- Fitted to the outer end of a telescope's focusing tube, this part holds whatever eyepiece or adapter is pushed in.
- Barrels are 50.8 mm in diameter and must slide in freely by hand. They weigh up to 0.7 kg with their eyepiece.
- The focusing tube ends in a male thread 56 mm in diameter, 0.75 mm pitch and 6 mm long. Its bore is 51 mm.
- Datum: the start of that thread. The barrel's shoulder should rest no more than 16 mm beyond it, because light path is scarce.
- The focuser housing comes within 1 mm of the datum from below.
- Clamped and released in the dark, without tools. The part itself must also unscrew by hand.
- Dew, cold fingers. 3,000 a year.

Light path is scarce, so the ring is only 14 mm long: 6 mm for the thread and 8 mm to guide the barrel. The bore is 50.9 mm, which lets a 50.8 mm barrel slide in and puts it at most 0.05 mm off centre when clamped.

One M4 thumbscrew does the clamping, 10 mm up, clear of the 56 mm thread. The wall there is about 5.5 mm, enough for seven turns of thread. With 50 N on the screw and a friction of 0.2 on both sides of the barrel, the grip is 20 N, against 7 N for the heaviest eyepiece.

The outside is 62 mm, with 72 shallow grooves, 0.4 mm deep, for cold fingers. They leave about 2.5 mm of wall outside the thread's run-out groove.

I turn it from 6061 aluminium, bore and thread in one set-up so that they are concentric. The grooves are milled and the ring is anodised black.

The part in FreeCAD (millimetres):

```python
"""Clamp ring."""

import FreeCAD as App
import Part
from FreeCAD import Vector

EASE = 0.5  # chamfer on both outer edges

CLAMP_D, CLAMP_L, CLAMP_THREAD, CLAMP_SEAT, CLAMP_BORE, CLAMP_SCREW_A = 62, 14, 56, 6, 50.9, -32  # bore for the 2 inch (50.8) barrel
RIBS, RIB_CUTTER, RIB_DEPTH, RIB_L = 72, 3, 0.4, 10.5  # the clamp ring's grip
TAP_D, TAP_DEPTH = 4, 6.5
RELIEF_D, RELIEF_WIDTH = CLAMP_THREAD + 0.2, 1.5  # the run-out groove of the thread

ORIGIN, Z_AXIS = Vector(0, 0, 0), Vector(0, 0, 1)


def rod(d, z0, z1):
    """A cylinder."""
    return Part.makeCylinder(d / 2, z1 - z0, Vector(0, 0, z0))


rib = Part.makeCylinder(RIB_CUTTER / 2, RIB_L, Vector((CLAMP_D + RIB_CUTTER) / 2 - RIB_DEPTH, 0, 0))
ribs = [rib.rotated(ORIGIN, Z_AXIS, i * 360 / RIBS) for i in range(RIBS)]

clamp_tap = Part.makeCylinder(
    TAP_D / 2,
    TAP_DEPTH + 0.4,
    Vector(CLAMP_D / 2 - TAP_DEPTH, 0, (CLAMP_L + CLAMP_SEAT) / 2),
    Vector(1, 0, 0),
).rotated(ORIGIN, Z_AXIS, CLAMP_SCREW_A)

ring = rod(CLAMP_D, 0, CLAMP_L)
ring = ring.makeChamfer(EASE, [e for e in ring.Edges if isinstance(e.Curve, Part.Circle)])

result = (
    ring.cut(rod(CLAMP_BORE, 0, CLAMP_L))
    .cut(rod(CLAMP_THREAD, 0, CLAMP_SEAT))
    .cut(rod(RELIEF_D, CLAMP_SEAT - RELIEF_WIDTH, CLAMP_SEAT))
    .cut(ribs)
    .cut(clamp_tap)
    .removeSplitter()
)
Part.show(result)
```
